- 20,000 a year. Closes the back of a servo motor's frame, holds the rear bearing and carries the encoder, which it should screen from the motor's field.
- Datum: motor axis and frame joint, z rearwards; seen from behind, x right, y up.
- Frame: seat 25.5 mm H6 in front; potting fills it up to z -1.4.
- Bearing 5 x 11 x 5 at z 2.5 to 7.5, outer ring's face bore 9.4 mm. It carries 23 N radially and 31 N rearwards.
- Spring retainer before the bearing: 0.5 mm thick, 15 mm across, 4.2 mm ears with M1.6 screws at x ±7.5; the ring must bend it 0.2 mm.
- Encoder base: stands at z 4.5, bore 18.42 mm, M1.6 screws at radius 12.2, 135 and 325 degrees.
- Screws: M2.5 from the front at (-11, 11), (11, -11); M2 from behind at (11.7, 11.7), (-11.7, -11.7); M2 from above at x 3 and -8, z 2.25, with a gasket at y 14.

The bearing sits in a plain H6 seat, so the metal round it should expand as the bearing does. Aluminium would open the 11 mm seat by a further 0.007 mm over 60 K. Sintered steel avoids that and screens the encoder.

The plate is 4.5 mm thick and takes all the screws but the retainer's, whose threads run on into the boss. An 18.4 mm boss behind it surrounds the bearing and centres the encoder base, so one boss does both jobs. Its 0.8 mm lip, with a 9.4 mm bore, stops the outer ring and takes the rearward thrust. In front, a pocket 2.7 mm deep follows the retainer's outline with 0.2 mm of play. The bearing stands 0.2 mm above its floor, which bends the spring.

The spigot is 1.2 mm long and stays 0.2 mm clear of the potting. A small pad on top brings the 27.7 mm square plate level with the frame, so the gasket lies flat. Pressing forms boss and pocket; the round fits are turned.

CAD program (FreeCAD, mm):

```python
"""Rear bracket, built from the frame joint at z = 0.

Sizes that end in _Z are distances from the motor's mounting face, 24.5 mm in front of that joint.
"""

import math
import FreeCAD as App
import Part
from FreeCAD import Vector

SIDE = 28
HALF = SIDE / 2
FLANGE_T = 5
FRAME_L = 19.5
BRACKET_T = 4.5
FRAME_Z = FLANGE_T
BRACKET_Z = FRAME_Z + FRAME_L
LEAD_IN = 0.3
MOUNT_PCD = 33
MOUNT = MOUNT_PCD / 2 * math.cos(math.radians(45))
MOUNT_AT = [(MOUNT, MOUNT), (-MOUNT, -MOUNT)]
TIE_PCD = 31  # the two long screws on the other diagonal
TIE = TIE_PCD / 2 * math.cos(math.radians(45))
TIE_AT = [(-TIE, TIE), (TIE, -TIE)]
M25_SEMS = (2.5, 0.45, 4.5, 1.7, 4.8, 0.6)  # JIS B1188
M2_SEMS = (2, 0.4, 3.5, 1.3, 3.8, 0.4)
M16_SEMS = (1.6, 0.35, 3.2, 1.3, 3.4, 0.3)  # ISO 7045 head
M25 = M25_SEMS[0]
M2 = M2_SEMS[0]
REAR_BEARING = (5, 11, 5, 6.9, 9.4)  # 685ZZ, located both ways
REAR_BEARING_Z = 27
HOLE_BREAK = 0.15
SPIGOT_WALL = 0.8
REAR_SEAT_D = 25.5  # the frame's seat for the spigot
BRACKET_SIDE = 27.7
BRACKET_CORNER_R = 1.6
LUG_SINK = 3  # countersink of the lugs' holes
PAD_W = 17
REAR_SPIGOT_L = 1.2
RECESS_CLEAR = 0.2  # round the retainer, which its pocket centres and clocks
BEARING_PROUD = 0.2  # bends the retainer's arms: 55 N at about 730 MPa, and 22 N on the narrowest bearing
RECESS_DEPTH = REAR_BEARING_Z + BEARING_PROUD - BRACKET_Z
BOSS_D = 18.4  # centres the encoder base
BOSS_END_Z = 32.8
BASE_THREAD = 2.7
CAP_THREAD = 3
RETAINER_OD = 15
RETAINER_EAR_D = 4.2
RETAINER_PITCH = 15
RETAINER_R = 0.8
RETAINER_AT = [(RETAINER_PITCH / 2, 0), (-RETAINER_PITCH / 2, 0)]
RETAINER_THREAD = 3.8
BASE_SCREW_R = 12.2
BASE_SCREW_ANGLES = (135, 325)  # not opposite, so the base goes on one way only
HUB_Z = REAR_BEARING_Z + REAR_BEARING[2]
POWER_OFFSET = 2.5  # of the power cap, to the left seen from behind, clear of the frame's cut-away corner
CAP_PITCH = 11
CAP_AT = [(CAP_PITCH / 2, 0), (-CAP_PITCH / 2, 0)]
POWER_CAP_Z = BRACKET_Z + BRACKET_T / 2


def lean(depth, draft):
    return depth * math.tan(math.radians(draft))


def polar(radius, angle):
    return radius * math.cos(math.radians(angle)), radius * math.sin(math.radians(angle))


BASE_SCREW_AT = [polar(BASE_SCREW_R, angle) for angle in BASE_SCREW_ANGLES]


def turned(points):
    """A round piece, from the (radius, z) corners of its half section."""
    corners = [Vector(r, 0, z) for r, z in points]
    half = Part.Face(Part.makePolygon(corners + corners[:1]))
    return half.revolve(Vector(0, 0, 0), Vector(0, 0, 1), 360)


def tapped(d, pitch, depth, at, tilt=0):
    """A blind tapped hole down from a point, tilted about x: thread, two pitches of core hole, and the drill's point."""
    core, floor = (d - pitch) / 2, -depth - 2 * pitch
    hole = turned([(0, 0), (d / 2, 0), (d / 2, -depth), (core, -depth), (core, floor), (0, floor - lean(core, 20))])
    return hole.transformed(App.Placement(Vector(*at), App.Rotation(Vector(1, 0, 0), tilt)).toMatrix())


def countersunk(r, sink_r, x, y):
    """A through hole with a 90 degree countersink at z = 0."""
    hole = turned([(0, 0), (sink_r, 0), (r, sink_r - r), (r, BRACKET_T), (0, BRACKET_T)])
    return hole.translated(Vector(x, y, 0))


def bracket_plate():
    """A square, with a pad on top that is level with the frame for the power cap."""
    plate = Part.makeBox(BRACKET_SIDE, BRACKET_SIDE, BRACKET_T, Vector(-BRACKET_SIDE / 2, -BRACKET_SIDE / 2, 0))
    plate = plate.makeFillet(BRACKET_CORNER_R, [e for e in plate.Edges if e.BoundBox.ZLength > BRACKET_T / 2])
    top, bottom = PAD_W / 2, PAD_W / 2 + 1
    pad = Part.Face(Part.makePolygon([
        Vector(-POWER_OFFSET - bottom, HALF - 1, 0),
        Vector(-POWER_OFFSET + bottom, HALF - 1, 0),
        Vector(-POWER_OFFSET + top, HALF, 0),
        Vector(-POWER_OFFSET - top, HALF, 0),
        Vector(-POWER_OFFSET - bottom, HALF - 1, 0),
    ]))
    return plate.fuse(pad.extrude(Vector(0, 0, BRACKET_T))).removeSplitter()


def retainer_outline(grow=0.0):
    """A disc with two ears, and a fillet in each corner between them."""
    disc, ear, ear_x = RETAINER_OD / 2 + grow, RETAINER_EAR_D / 2 + grow, RETAINER_PITCH / 2
    # Centre of the fillet at +x +y, its ends on the disc and on the ear, and its middle
    x = ((disc + RETAINER_R) ** 2 - (ear + RETAINER_R) ** 2 + ear_x ** 2) / (2 * ear_x)
    y = math.sqrt((disc + RETAINER_R) ** 2 - x ** 2)
    centre, ear_centre = Vector(x, y, 0), Vector(ear_x, 0, 0)
    on_disc = centre * (disc / (disc + RETAINER_R))
    on_ear = ear_centre + (centre - ear_centre) * (ear / (ear + RETAINER_R))
    inward = (on_disc - centre) + (on_ear - centre)
    middle = centre + inward * (RETAINER_R / inward.Length)

    def flip(p, sx, sy):
        return Vector(sx * p.x, sy * p.y, 0)

    # Counter-clockwise from the ear at +x, half a turn at a time
    edges = []
    for s in (1, -1):
        edges += [
            Part.Arc(flip(on_ear, s, -s), Vector(s * (ear_x + ear), 0, 0), flip(on_ear, s, s)).toShape(),
            Part.Arc(flip(on_ear, s, s), flip(middle, s, s), flip(on_disc, s, s)).toShape(),
            Part.Arc(flip(on_disc, s, s), Vector(0, s * disc, 0), flip(on_disc, -s, s)).toShape(),
            Part.Arc(flip(on_disc, -s, s), flip(middle, -s, s), flip(on_ear, -s, s)).toShape(),
        ]
    return Part.Face(Part.Wire(edges))


spigot, seat, lip, boss = REAR_SEAT_D / 2, REAR_BEARING[1] / 2, REAR_BEARING[4] / 2, BOSS_D / 2
floor, end = HUB_Z - BRACKET_Z, BOSS_END_Z - BRACKET_Z
bracket = bracket_plate()
# Spigot for the frame, boss for the encoder base, recess and bearing seat
bracket = bracket.fuse(turned([(spigot - SPIGOT_WALL, 0), (spigot - SPIGOT_WALL, -REAR_SPIGOT_L), (spigot - LEAD_IN, -REAR_SPIGOT_L), (spigot, LEAD_IN - REAR_SPIGOT_L), (spigot, 0)]))
bracket = bracket.fuse(turned([(0, BRACKET_T), (boss, BRACKET_T), (boss, end - LEAD_IN), (boss - LEAD_IN, end), (0, end)])).removeSplitter()
bracket = bracket.cut(retainer_outline(RECESS_CLEAR).extrude(Vector(0, 0, RECESS_DEPTH)))
bracket = bracket.cut(turned([(0, RECESS_DEPTH), (seat + LEAD_IN, RECESS_DEPTH), (seat, RECESS_DEPTH + LEAD_IN), (seat, floor), (lip, floor), (lip, end), (0, end)]))
# Threads for the cover's screws, in the lugs, and for the flange's screws
holes = [countersunk(M2 / 2, LUG_SINK / 2, x, y) for x, y in MOUNT_AT]
holes += [countersunk(M25 / 2, M25 / 2 + HOLE_BREAK, x, y) for x, y in TIE_AT]
# Threads for the retainer, the encoder base and the power cap
holes += [tapped(*M16_SEMS[:2], RETAINER_THREAD, (x, y, RECESS_DEPTH), 180) for x, y in RETAINER_AT]
holes += [tapped(*M16_SEMS[:2], BASE_THREAD, (x, y, BRACKET_T)) for x, y in BASE_SCREW_AT]
holes += [tapped(*M2_SEMS[:2], CAP_THREAD, (x - POWER_OFFSET, HALF, POWER_CAP_Z - BRACKET_Z), -90) for x, _ in CAP_AT]
for hole in holes:
    bracket = bracket.cut(hole)

result = bracket.removeSplitter()
Part.show(result)
```
